Between a network controller chip and the heat sink above it, something has to fill the small hollows of both faces and carry 4.5 W with a drop of no more than 3 °C. The chip's metal lid is a flat square of 23 mm. The sink covers it completely and is free to settle, pressed down by two springs with 16 N in all; the two faces together may be 0.1 mm out of flat. The part is put on the sink before the sink is laid on the chip, and must stay there when it is turned over. Air round it reaches 55 °C, the card runs without a break, and 200,000 are needed a year.

Grease would fill the hollows too, but it can't be handled as a piece on the sink. I use a soft, ceramic-filled silicone sheet of 3 W/mK, whose own tack holds it to the sink.

It covers the whole lid, 23 x 23 mm, because any smaller area raises the drop. At 0.5 mm thick it can give up 0.1 mm to the uneven faces and still leave 0.4 mm. The drop is then 4.5 x 0.0004 / (3 x 0.000529) = 1.1 °C, well under the 3 °C allowed. The springs press it with 16 / 529 = 0.03 MPa, so the grade must be soft enough to yield by a fifth at that pressure; this is to be tested on samples.

The shape suits a steel-rule die: one flat outline, with corners of 1 mm radius that the bent rule can follow.

The part in CadQuery (millimetres):

```python
"""Thermal pad."""

import cadquery as cq

LID_W = 23
PAD_T = 0.5
PAD_R = 1

result = (
    cq.Workplane("XY")
    .rect(LID_W, LID_W)
    .extrude(PAD_T)
    .edges("|Z")
    .fillet(PAD_R)
)
```
